- Carries the two sheaves that turn the lifting ropes downward at the tip of an arm.
- Datum: middle of the arm. Two 4 mm side walls have their inner faces 66 mm to either side, each with a 10.5 mm hole for an M10 screw.
- Shims of 0.5 to 1.5 mm go in at each end, since the walls are welded.
- Each sheave runs on a 6903 bearing, 17 mm bore, centred 13.5 mm from the datum. Loose spacers place the bearings.
- The axle stands still. Each rope pulls with 330 N and turns through 90 degrees. If one rope fails, the other takes 660 N, which loads its sheave with 930 N.
- The loaded axle is slid in from the arm's open end.
- Covered, dry. 60 a year.

The axle must go in between fixed walls with its sheaves already on it, so it can't pass through them. I make it 130 mm long for the 132 mm gap, leave 1 mm a side for shims, and tap both ends M10 for screws from outside.

The bearings set the diameter at 17 mm. With 930 N on one sheave, 51.5 mm from the near end and 78.5 from the far one, the moment is 930 × 31 mm = 29 N·m, or about 60 MPa. Strength is ample in 42CrMo4.

A plain cylinder without shoulders can be turned half from each end and then ground centreless, so both bearing places share one true surface and everything slides on from either side. The 18 mm threads end well outside the bearings. Half-millimetre chamfers lead the bearings on, and blackening keeps rust off without changing the fit.

The model, in FreeCAD:

```python
"""Tip axle."""

import math

import FreeCAD as App
import Part
from FreeCAD import Vector

PITCH = {3: 0.5, 4: 0.7, 5: 0.8, 6: 1, 8: 1.25, 10: 1.5, 12: 1.75, 16: 2, 20: 2.5}
SPINE_W = 140
SPINE_T = 4
SPINE_IN = SPINE_W - 2 * SPINE_T
AXLE_D = 17
AXLE_L = SPINE_IN - 2
Z = Vector(0, 0, 1)
SIDES = (-1, 1)


def half_section(*points):
    """The face of a round piece, as (radius, z)."""
    corners = [Vector(r, 0, z) for r, z in points]
    return Part.Face(Part.makePolygon(corners + corners[:1]))


def holes(shape, d, depth, points, way=Z):
    return shape.cut([Part.makeCylinder(d / 2, depth, Vector(*p), way) for p in points])


def tap_drill(d, pitch):
    return round(d - pitch, 1) if d - pitch < 13 else math.ceil(2 * (d - pitch)) / 2


def tapped(shape, d, depth, points, way=Z, pitch=None):
    """Blind threads, with the tap drill three pitches deeper."""
    pitch = pitch or PITCH[d]
    shape = holes(shape, d, depth, points, way)
    return holes(shape, tap_drill(d, pitch), depth + 3 * pitch, points, way)


def plain_axle(end):
    r = AXLE_D / 2
    return half_section((0, -end), (r - 0.5, -end), (r, 0.5 - end), (r, end - 0.5), (r - 0.5, end), (0, end))


def make_tip_axle():
    end = AXLE_L / 2
    axle = plain_axle(end).revolve(Vector(0, 0, 0), Z, 360)
    for side in SIDES:
        axle = tapped(axle, 10, 18, [(0, 0, side * end)], Vector(0, 0, -side))
    return axle


result = make_tip_axle()
Part.show(result)
```
